- Fixed support of a spinning lidar head (62 g, 300 rpm) and its belt motor.
- Datum: the head's axis; z = 0 on the ends of four posts that hang from the robot's top, at (±28, ±33) mm, with holes for 2.9 mm screws.
- Head: turns on a bearing 20 × 32 × 7 mm, to sit at z = 3 to 10.
- Coil unit on the axis: 15 mm across from z = 0 up to 14.2, with a 7 mm tail below.
- Motor: axis at (0, 42.5), can below. 24.4 mm face, 6 mm boss, two M2 holes 17 mm apart. The belt pulls it toward the head with about 1 N.
- The head's optical sensor looks down from z = 6.2 at radius 24.4 and needs marks for angle and zero. The turning drum leaves free room between radii 18.5 and 27.
- Dusty air. 300,000 a year.

Belt tension depends on the distance from head to motor, and the belt runs true only if their axes are parallel, so one part holds both. It is moulded in PA6-GF30, stiff enough for a 2 mm plate under this small load.

The plate's outline simply wraps the four screws and the motor. A spigot of 19.9 mm stands on a 23 mm shoulder at z = 3. The bearing's inner ring is bonded on it, so the adhesive takes up the scatter of the moulded size. The spigot is hollow for the coil unit, and a 9 mm hole lets its tail through.

The angle marks are moulded too: 15 teeth, 5 mm high, on a radius of 24.4 mm. One is half as wide and marks zero. That saves a separate code disc and its alignment. The radius is the sensor's own, because the drafted tops are only 1.2 mm wide: on a radius of 25.2 mm they would begin at 24.6 and miss the sensor's axis by 0.2 mm. On 24.4 mm they reach 0.6 mm to either side of it, and stand 1.8 mm clear of the drum.

The model, in build123d:

```python
"""Lidar base, drawn at its height in the robot: the posts' ends, z = 0 in the brief, lie at z = 62 here."""

import math
from build123d import *

WALL = 2.0
DRAFT, TALL_DRAFT = 1.0, 0.6
CLEAR = 3.2
GLUE_GAP = 0.1
EAR = 9.0
FLAT_BOSS = 6.0
FLAT_SCREWS = 17.0
LIDAR_Z = 60.0
LIDAR_BEARING_Z = 65.0
BELT_SPAN = 42.5
LIDAR_SCREWS = [(s * 28.0, y) for y in (-33.0, 33.0) for s in (1, -1)]  # from the head's axis


def polar(r, angle, at=(0, 0)):
    return at[0] + r * math.cos(math.radians(angle)), at[1] + r * math.sin(math.radians(angle))


def slope(height, draft=DRAFT):
    return height * math.tan(math.radians(draft))


def facing_up(wire):
    face = Face(wire)
    return face if face.normal_at().Z > 0 else -face


def poly(points, r=0):
    face = facing_up(Wire.make_polygon([(*p, 0) for p in points]))
    return facing_up(face.fillet_2d(r, face.vertices()).outer_wire()) if r else face


def rect(x0, x1, y0, y1, r=0):
    (x0, x1), (y0, y1) = sorted((x0, x1)), sorted((y0, y1))
    return poly([(x0, y0), (x1, y0), (x1, y1), (x0, y1)], r)


def pad(at, length, width, r=0, angle=0):
    """A rectangle about a point."""
    return rect(-length / 2, length / 2, -width / 2, width / 2, r).moved(Location((*at, 0), angle))


def path(*points):
    """A closed outline. A point in a list lies on an arc between its neighbours."""
    spots, edges = [*points, points[0]], []
    for k, spot in enumerate(spots[1:], 1):
        if isinstance(spots[k - 1], list):
            edges.append(Edge.make_three_point_arc(spots[k - 2], tuple(spots[k - 1]), spot))
        elif not isinstance(spot, list):
            edges.append(Edge.make_line(spots[k - 1], spot))
    return facing_up(Wire(edges))


def hull(*circles, grow=0.0):
    """The band round circles (x, y, r), listed anticlockwise."""
    normals = []
    for (ax, ay, ar), (bx, by, br) in zip(circles, circles[1:] + circles[:1]):
        normals.append(math.degrees(math.atan2(by - ay, bx - ax) - math.acos((ar - br) / math.hypot(bx - ax, by - ay))))
    points = []
    for k, (x, y, r) in enumerate(circles):
        start, sweep = normals[k - 1], (normals[k] - normals[k - 1]) % 360
        points += [polar(r + grow, start, (x, y)), list(polar(r + grow, start + sweep / 2, (x, y))), polar(r + grow, start + sweep, (x, y))]
    return path(*points)


def prism(outline, z0, z1, draft=DRAFT):
    """The outline at z0, narrowing toward z1; a negative draft widens it."""
    start = Plane((0, 0, z0), (1, 0, 0), (0, 0, 1 if z1 > z0 else -1))
    solid = Solid.extrude(outline.moved(Location((0, 0, z0))), (0, 0, z1 - z0))
    return solid.draft([f for f in solid.faces() if abs(f.normal_at().Z) < 0.5], start, draft) if draft else solid


def post(at, d, z0, z1, draft=DRAFT):
    """A round of diameter d at z0, narrowing toward z1; a negative draft widens it."""
    start, high = Plane((*at, z0), (1, 0, 0), (0, 0, 1 if z1 > z0 else -1)), abs(z1 - z0)
    return Solid.make_cone(d / 2, d / 2 - slope(high, draft), high, start) if draft else Solid.make_cylinder(d / 2, high, start)


def pin(at, d, z0, z1):
    return post(at, d, z0, z1, 0)


ORIGIN = (0.0, 0.0)


def flat(shapes):
    return [s for item in shapes for s in (item if isinstance(item, list) else [item])]


def join(*shapes):
    add(flat(shapes))


def cut(*shapes):
    add(flat(shapes), mode=Mode.SUBTRACT)


LIDAR_MOTOR = (0.0, BELT_SPAN)
LIDAR_MOTOR_SCREWS = [(s * FLAT_SCREWS / 2, BELT_SPAN) for s in (1, -1)]
BEARING_TOP, COUPLER_D, TEETH_R, TEETH_TOP = LIDAR_BEARING_Z + 7, 15.0, 24.4, LIDAR_Z + WALL + 5  # the teeth lie centred under the head's sensor

top, (a, b, c, d) = LIDAR_Z + WALL, LIDAR_SCREWS
with BuildPart() as base:
    join(prism(hull((*b, EAR / 2), (*a, EAR / 2), (*c, EAR / 2), (*LIDAR_MOTOR, 13), (*d, EAR / 2)), LIDAR_Z, top))
    join(post(ORIGIN, 23, top, LIDAR_BEARING_Z), pin(ORIGIN, 20 - GLUE_GAP, LIDAR_BEARING_Z, BEARING_TOP))  # spigot of bearing 6804
    chamfer(base.edges().group_by(Axis.Z)[-1], 0.4)
    join([prism(pad(polar(TEETH_R, 24 * k), 1.4, 5 if k else 2.5, angle=24 * k), top, TEETH_TOP) for k in range(15)])  # encoder teeth; the short one marks zero
    cut(post(ORIGIN, COUPLER_D + 0.1, top, BEARING_TOP, -TALL_DRAFT), pin(ORIGIN, 9, LIDAR_Z, top), [pin(p, CLEAR, LIDAR_Z, top) for p in LIDAR_SCREWS])
    cut(pin(LIDAR_MOTOR, FLAT_BOSS + 0.1, LIDAR_Z, top), [pin(p, 2.2, LIDAR_Z, top) for p in LIDAR_MOTOR_SCREWS])

result = base.part
```
